We need the bearing for the sprung wheel arms of an indoor robot. Each arm is 22 mm wide and has a 12 mm H7 bore right through. It swings about 7 degrees each way on a fixed stainless pin of 9.96 mm, between two fork cheeks that stand 25.2 mm apart. One bearing goes in from each side of the arm, and the pair must also keep the arm from rubbing on the cheeks.

The tyre runs 56 mm outboard of the arm's middle, so the load tries to twist the arm on its pin. Count on up to 220 N at the tyre standing and 660 N for a moment at a sill. The place is dusty and nobody will grease it. 480 a year.

Dust, no grease and a slow, small swing suit a plain acetal bush on a stainless pin. A flange on each bush does the second job: two flanges of 1.5 mm and the 22 mm arm fill 25 of the 25.2 mm, which leaves 0.2 mm of side play.

The sleeve goes 10 mm into the arm, so the pair nearly meets in the middle and spreads the twist as widely as the arm allows. The bearing lengths sit 13.5 mm apart, so 220 N × 56 / 13.5 puts about 910 N on each bush. Over 10 × 11.5 mm that is 8 MPa, and about 24 MPa at a sill, which acetal takes for a moment.

The outside is 12.09 mm for a press fit, with a 0.4 mm lead-in. Pressing closes the bore by about 0.1 mm, so it is turned to 10.15 and ends near 10.05, free on the pin. Everything is turned in one chucking, so bore and outside run true.

The model, in CadQuery:

```python
"""Pivot bush."""

import cadquery as cq

BUSH_D, BUSH_PRESS, BUSH_L, BUSH_FLANGE_D, BUSH_FLANGE_T = 12, 0.09, 10, 18, 1.5
BUSH_BORE = 10.15  # closes by 0.1 when the bush is pressed in


def turned(profile):
    """Revolves a half section of (radius, z) about z."""
    return cq.Workplane("XZ").polyline(profile).close().revolve(360, (0, 0), (0, 1))


def bush_profile():
    r = (BUSH_D + BUSH_PRESS) / 2
    return [
        (BUSH_BORE / 2, -BUSH_FLANGE_T),
        (BUSH_FLANGE_D / 2, -BUSH_FLANGE_T),
        (BUSH_FLANGE_D / 2, 0),
        (r, 0),
        (r, BUSH_L - 0.4),
        (r - 0.4, BUSH_L),
        (BUSH_BORE / 2, BUSH_L),
    ]


result = turned(bush_profile())
```
